Between a robot's tool flange and a plasma torch's bracket there must be a spacer that an operator can hold while leading the arm by hand.

- Robot side: ISO 9409-1-50-4-M6, with a 31.5 mm pilot bore, four M6 threads on a 50 circle and a 6 mm dowel on the same circle.
- Tool side: a flat bracket 12 mm thick and 50 mm wide, held by the same four screws, 45 mm from the flange.
- A push button with an M12 thread and a 16 mm long body faces sideways, on the dowel's side, half way along. Its leads come through the middle of the flange.
- Tool load up to 10 kg.
- No more than 100 mm across, to clear the torch.
- Sparks and gloved hands.
- 100 needed a year.

A hand closes on a round body, and the flange's pattern is round, so this is a turned piece in 6061-T6: 88 mm across and 45 mm long.

Four M6 screws pass right through bracket and adapter into the flange. One set clamps both joints, and the adapter needs no load-bearing threads. The spigot is 31.42 mm, a little under the pilot bore, so that it goes in together with the dowel.

From the tool side I bore it out to 36 mm. That saves weight and makes room for the button's leads, which enter by a 24 mm hole in the floor. It leaves 3.7 mm of metal beside each screw hole.

The button screws into a milled flat, between two of the screws. Its thread starts 16.5 mm above the flange; the dowel's hole is only 8 mm deep, so the two don't meet. Outer edges have a 1 mm chamfer for the hand, and the body is painted. The flat is milled deeper than that chamfer, and alone would leave a square edge 26 mm long at each of its ends, just where the hand reaches for the button. So those two edges have a 1 mm chamfer too.

The model, in CadQuery:

```python
"""Tool adapter."""

import cadquery as cq

ISO_CIRCLE = 25
ISO_PILOT = 31.5
ISO_PIN = 6
ADAPTER_R = 44
ADAPTER_H = 45
PLAY = 0.02
TIGHT = 0.005
CLEAR = 6.6  # M6 clearance hole
EDGE = 0.3
ADAPTER_FLAT = 41

pilot = ISO_PILOT / 2 - 2 * PLAY  # ISO 9409-1 spigot, eased so that it goes in together with the dowel

# A turned profile (r, z) with its square outer edges chamfered
profile = [
    (12, -4 + EDGE), (12 + EDGE, -4),
    (pilot - 0.5, -4), (pilot, -4 + 0.5),
    (pilot, 0),
    (ADAPTER_R - 1, 0), (ADAPTER_R, 1),
    (ADAPTER_R, ADAPTER_H - 1), (ADAPTER_R - 1, ADAPTER_H),
    (18 + EDGE, ADAPTER_H), (18, ADAPTER_H - EDGE),
    (18, 6),
    (12 + EDGE, 6), (12, 6 - EDGE),
]
adapter = cq.Workplane("XZ").polyline(profile).close().revolve(360, (0, 0, 0), (0, 1, 0))

# y, z of the flat's cut: it lies deeper than the turned chamfers, so it has a 1 mm chamfer of its own at each end
cut = [
    (ADAPTER_FLAT - 1, 0), (ADAPTER_FLAT, 1),
    (ADAPTER_FLAT, ADAPTER_H - 1), (ADAPTER_FLAT - 1, ADAPTER_H),
    (ADAPTER_R + 1, ADAPTER_H), (ADAPTER_R + 1, 0),
]
adapter = adapter.cut(cq.Workplane("YZ").polyline(cut).close().extrude(30, both=True))

# Screw holes
adapter = (
    adapter.copyWorkplane(cq.Workplane("XY", origin=(0, 0, ADAPTER_H)))
    .polarArray(ISO_CIRCLE, 45, 360, 4)
    .circle(CLEAR / 2)
    .cutBlind(-ADAPTER_H)
)

# Reamed dowel hole
adapter = (
    adapter.copyWorkplane(cq.Workplane("XY"))
    .pushPoints([(0, ISO_CIRCLE)])
    .circle(ISO_PIN / 2 - TIGHT)
    .cutBlind(8)
)

# M12 hole from the flat into the bore
adapter = (
    adapter.copyWorkplane(cq.Workplane("XZ", origin=(0, ADAPTER_FLAT, ADAPTER_H / 2)))
    .circle(12 / 2)
    .cutBlind(ADAPTER_FLAT - 16)
)

result = adapter
```
